Four of these hold the upper deck of a robot's base over its chassis plate, and pass the body's weight down. 400 are needed a year.

Datum: the post's own vertical axis, at the top face of the chassis plate.
- The chassis plate is 3 mm thick, with a 9 mm hole on the axis that is open from below.
- The deck's underside is 118 mm up. All four posts must match, so that the deck lies flat.
- A body pillar stands on the deck. Its M8 stud comes down through the deck and reaches 17 mm below it, on the axis.
- Load: 300 N along the axis, in push or pull.
- A fixed battery tray passes 17 mm from the axis.
- Dry indoor air with some disinfectant mist.

Each end needs an M8 thread on the axis, and that picks the stock. Extruded 30 x 30 mm profile comes with a 6.8 mm centre bore, which is the core size for M8. So a post takes one saw cut at each end and two taps, with no drilling. Plain bar would need 400 pieces drilled from both ends.

The length is 118 mm, and square cuts let the end faces seat the plates. Both threads are 20 mm deep, so the pillar's 17 mm stud doesn't bottom before it clamps the deck. An M8 x 20 screw from below does the same through the chassis plate.

Strength isn't in question. The 12 mm square core alone, less the thread, has 94 mm², and 300 N puts 3.2 MPa on it. The outer face is 15 mm from the axis, 2 mm clear of the tray.

The part in CadQuery (millimetres):

```python
"""Post."""

import cadquery as cq

CHASSIS_Z, CHASSIS_T = 46, 3
CHASSIS_TOP = CHASSIS_Z + CHASSIS_T
DECK_Z = 167
PROFILE, PROFILE_CORE, PROFILE_BORE = 30, 12, 6.8  # 30 x 30 profile, slot 8


def profile_outline():
    half = PROFILE / 2
    side = [(half, 0.8 - half), (half, -4.1), (half - 2.2, -4.1), (half - 2.2, -8.25), (9.9, -8.25), (PROFILE_CORE / 2, -4.35)]
    side += [(x, -y) for x, y in reversed(side)]
    return [point for c, s in ((1, 0), (0, 1), (-1, 0), (0, -1)) for point in [(x * c - y * s, x * s + y * c) for x, y in side]]


length = DECK_Z - CHASSIS_TOP

bar = (
    cq.Workplane("XY")
    .polyline(profile_outline())
    .close()
    .extrude(length)
    .faces(">Z")
    .workplane(origin=(0, 0, length))
    .cboreHole(PROFILE_BORE, 8, 20)
    .faces("<Z")
    .workplane(origin=(0, 0, 0))
    .hole(8, 20)
)

result = bar
```
